Behind a glass chromatography column stands an upright that joins its two end flanges to the shaft on which it tilts, and 100 are needed a year. From the lower flange's underside upward, 316L end plates lie against the upright at 0 and 565.65 mm and the shaft's 23.9 mm spigot passes through at 308 mm; from the column's axis backward, the flanges end at 117.5 mm and the shaft's shoulder stands at 149 mm, while a handle loop, 110 mm wide inside, surrounds the upright on four 8 mm rods at heights of 105 and 467 mm and needs 25 mm of finger room on each side. The full column weighs 383 N and hangs up to 134 mm ahead of the upright's middle, which bends it when upright and twists it when the column lies level, and salt buffer may run down it.

The load is 383 N × 134 mm = 51 N m, as bending or as twist. Twist decides the shape: an open channel would give way to it, a closed box hardly does. I saw a length of 316L box section, 60 × 30 mm with a 3 mm wall, in which the twist causes about 5.5 MPa.

The 30 mm depth fits between flanges and shaft shoulder with 1.5 mm to spare. The 60 mm width leaves the fingers 25 mm on each side.

The shaft's 24 mm hole goes through both walls, so the shaft can be welded at the front round the spigot's end and at the back round its shoulder. This is the weakest section. If one half of the upright takes all the bending, the stress there is 51 N m / 3,000 mm³ = 17 MPa, before counting the spigot that fills the holes.

The end plates close the box, so a 4 mm breather lets hot air out during welding. It is in the rear wall, 8 mm above the lower end, away from spills at the column. Left open, it would still let in buffer that runs down the rear wall, and up to 6 mm of it would stand below the hole and could not drain. So I have the breather welded shut once all other welds are done and the upright has cooled. Passivation comes after that, which keeps its acid out of the box too.

The model, in FreeCAD:

```python
"""Carrier. z = 0 is its lower end, level with the lower flange's underside; y = 0 is its middle, 134 mm behind the column's axis, and +y points backward.
PIVOT_Z, LOWER_Z and UPPER_Z are heights above the floor."""

import FreeCAD as App
import Part
from FreeCAD import Vector

WALL = 3
CORNER_R = 3
BREATHER_D = 4
PIVOT_Z = 745
SPIGOT_D = 24
LOWER_Z = 437
UPPER_Z = 1015
CARRIER_W = 60
CARRIER_D = 30
BRACKET_T = 6.35
SPACER_T = 6
CARRIER_TOP = UPPER_Z - SPACER_T - BRACKET_T
FORWARD = Vector(0, -1, 0)
BACKWARD = Vector(0, 1, 0)


def box_section(w, h, length):
    outer = Part.makeBox(w, h, length, Vector(-w / 2, -h / 2, 0))
    corners = [e for e in outer.Edges if e.BoundBox.ZLength > length / 2]
    outer = outer.makeFillet(CORNER_R, corners)
    inner = Part.makeBox(w - 2 * WALL, h - 2 * WALL, length,
                         Vector(WALL - w / 2, WALL - h / 2, 0))
    return outer.cut(inner)


p = box_section(CARRIER_W, CARRIER_D, CARRIER_TOP - LOWER_Z)
spigot_hole = Part.makeCylinder(SPIGOT_D / 2, 2 * CARRIER_D,
                                Vector(0, CARRIER_D, PIVOT_Z - LOWER_Z), FORWARD)
p = p.cut(spigot_hole)
breather = Part.makeCylinder(BREATHER_D / 2, 2 * WALL,
                             Vector(0, CARRIER_D / 2 - 1.5 * WALL, 2 * BREATHER_D), BACKWARD)
p = p.cut(breather)  # vents it for welding, and is welded shut afterwards

result = p
Part.show(result)
```
